A walking robot of 54.5 kg hangs from its head whenever it falls, and the part wanted here, one a year, carries that load from the head bracket down to the trunk and holds the cameras' leads along its length. The trunk's socket is an upright 28.2 mm bore, 30 mm deep, with an M5 cross bolt 22 mm above its floor. Measured from the centre of that floor, the bracket's socket is a 28.2 mm bore 60 mm further forward, closed at 299 mm height and 18 mm deep, with an M5 cross bolt 8 mm below its end. The hoist pulls straight up 37 mm ahead of the lower socket's axis, with 1,070 N in a catch, and a box stands from 51 mm forward, up to 67 mm high.

The two sockets are parallel but 60 mm apart, so the neck needs a crank. One bent tube does it without a joint in the path that holds the robot. I use 28 × 2.5 mm stainless 304, which bends well and fits both sockets with 0.2 mm of play.

It rises straight for 50 mm, leans forward 38° and straightens again. Both bends have a radius of 56 mm, twice the diameter. The lean starts below the top of the box, but the tube's front comes level with the box only some 45 mm above it.

The largest lever is at the lower end: 1,070 N × 37 mm = 40 N m. The tube's section modulus is 1,174 mm³, which gives 34 MPa in bending and 5 MPa in tension. The 5.5 mm holes for the cross bolts run sideways, where this bending stresses the wall least. The straight and slanted lengths give the leads somewhere to be taped.

The model, in build123d:

```python
"""Neck tube. x points forward and z up; the centre of the lower socket's floor lies at (-14, 0, 436)."""

import math
from build123d import *

CLEARANCE = {3: 3.4, 4: 4.5, 5: 5.5, 6: 6.6}
COUNTERBORE = {3: 6, 4: 7.6, 5: 9.5, 6: 11}
SUNK_HEAD = 2.24  # ISO 10642: head over thread diameter
NECK_BLOCK_Z = (432, 466)
NECK_D, NECK_WALL, NECK_BEND_R, NECK_ANGLE = 28, 2.5, 56, 38
NECK_X, NECK_Z = (-14, 46), (NECK_BLOCK_Z[0] + 4, 735)
NECK_CRANK_Z = 486  # where the first bend starts
NECK_SLANT = (NECK_X[1] - NECK_X[0] - 2 * NECK_BEND_R * (1 - math.cos(math.radians(NECK_ANGLE)))) / math.sin(math.radians(NECK_ANGLE))
NECK_BOLT_Z = (NECK_BLOCK_Z[1] - 8, 727)
CUT = Mode.SUBTRACT
HANG = (Align.CENTER, Align.CENTER, Align.MAX)
WAYS = {"+x": (1, 0, 0), "-x": (-1, 0, 0), "+y": (0, 1, 0), "-y": (0, -1, 0), "+z": (0, 0, 1), "-z": (0, 0, -1)}
HERE = Location()


def on(way, level, spots, at=HERE):
    """Places on the face at that level which looks that way. Spots are (y, z) on x faces, (x, z) on y faces and (x, y) on z faces."""
    points = [{"x": (level, u, v), "y": (u, level, v), "z": (u, v, level)}[way[1]] for u, v in spots]
    return [at * Plane(origin=point, z_dir=WAYS[way]).location for point in points]


def holes(places, d, depth, lead=0):
    with Locations(*places):
        Cylinder(d / 2, depth, align=HANG, mode=CUT)
        if lead:
            Cone(d / 2, d / 2 + lead, lead, align=HANG, mode=CUT)


def screw_holes(places, m, depth, counterbore=0, countersink=False):
    holes(places, CLEARANCE[m], depth, lead=(SUNK_HEAD * m - CLEARANCE[m]) / 2 if countersink else 0)
    if counterbore:
        holes(places, COUNTERBORE[m], counterbore)


NECK_BEND_RUN, NECK_BEND_RISE = NECK_BEND_R * (1 - math.cos(math.radians(NECK_ANGLE))), NECK_BEND_R * math.sin(math.radians(NECK_ANGLE))
NECK_CRANK_H = 2 * NECK_BEND_RISE + NECK_SLANT * math.cos(math.radians(NECK_ANGLE))

(x0, x1), (z0, z1), top = NECK_X, NECK_Z, NECK_CRANK_Z + NECK_CRANK_H
with BuildPart() as tube:
    with BuildLine(Plane.XZ):
        Line((x0, z0), (x0, NECK_CRANK_Z))
        RadiusArc((x0, NECK_CRANK_Z), (x0 + NECK_BEND_RUN, NECK_CRANK_Z + NECK_BEND_RISE), NECK_BEND_R)
        Line((x0 + NECK_BEND_RUN, NECK_CRANK_Z + NECK_BEND_RISE), (x1 - NECK_BEND_RUN, top - NECK_BEND_RISE))
        RadiusArc((x1 - NECK_BEND_RUN, top - NECK_BEND_RISE), (x1, top), -NECK_BEND_R)
        Line((x1, top), (x1, z1))
    with BuildSketch(Plane.XY.offset(z0)):
        with Locations((x0, 0)):
            Circle(NECK_D / 2)
            Circle(NECK_D / 2 - NECK_WALL, mode=CUT)
    sweep()
    screw_holes(on("-y", -NECK_D, list(zip(NECK_X, NECK_BOLT_Z))), 5, 2 * NECK_D)

result = tube.part
```
